- Carries the moving ends of two drag chains on a lift that runs at 0.8 m/s, two shifts a day.
- Datum: the lift's centreline, and the lower edge of a steel mounting plate 210 mm wide, on whose front this part sits.
- Mounting plate: two M8 screws pass through, 84 mm each side of centre and 17 mm above the lower edge.
- Above: another part's flange begins 43 mm above the lower edge.
- Chains: 92 mm wide, centred 169 mm each side. Each end bracket is 4 mm thick, lies behind this part and has two 6.6 mm holes 56 mm apart, for M6 x 10 screws put in from behind.
- Load: about 30 N from each chain with its hoses, reversing at 1 m/s².
- Guns at 100 kV work nearby, so it must be earthed through its neighbours.
- One per machine, 600 a year.

The chains hang well outside the mounting plate, so the part is a bar that reaches out to both sides. The load is small and acts edgewise. The threads set the thickness: an M6 x 10 screw through a 4 mm bracket has 6 mm left, and 6.35 mm plate takes all of it without the end standing out in front.

The bar is 430 x 34 mm, cut by laser from S235. Its ends are flush with the chains' outer sides, 18 mm beyond the last screws. The 34 mm height centres it on the screw line, flush with the mounting plate's lower edge and 9 mm below the flange above.

All six holes lie on one line: two of 9 mm for the M8 screws and four tapped M6. It is powder coated but left bare round the holes, so that the screws and the plate earth it.

The model, in CadQuery:

```python
"""Chain strap. The origin is on the lift's centreline, 17 mm above the mounting plate's lower edge; y is up, and z = 0 is the back face, which lies on that plate."""

import cadquery as cq

SIDES = (-1, 1)
PLATE = 6.35
DECK = 7.94
CLEAR = {3: 3.4, 4: 4.5, 5: 5.5, 6: 6.6, 8: 9, 10: 11}
CARRIAGE_X = 100
NUT_BAR = 16
PLATE_BOLT_X = CARRIAGE_X - DECK - NUT_BAR / 2
CHAIN_X = 169
CHAIN_SCREW_X = 28
STRAP_X = 215
CHAIN_STRAP_H = 34

CHAIN_SCREWS = [s * CHAIN_X + e * CHAIN_SCREW_X for s in SIDES for e in SIDES]

strap = (
    cq.Workplane("XY")
    .box(2 * STRAP_X, CHAIN_STRAP_H, PLATE, centered=(True, True, False))
    .edges("|Z")
    .fillet(3)
)
strap = (
    strap.faces(">Z")
    .workplane(origin=(0, 0, PLATE))
    .pushPoints([(s * PLATE_BOLT_X, 0) for s in SIDES])
    .hole(CLEAR[8])
)
strap = (
    strap.faces(">Z")
    .workplane(origin=(0, 0, PLATE))
    .pushPoints([(x, 0) for x in CHAIN_SCREWS])
    .hole(6)
)

result = strap
```
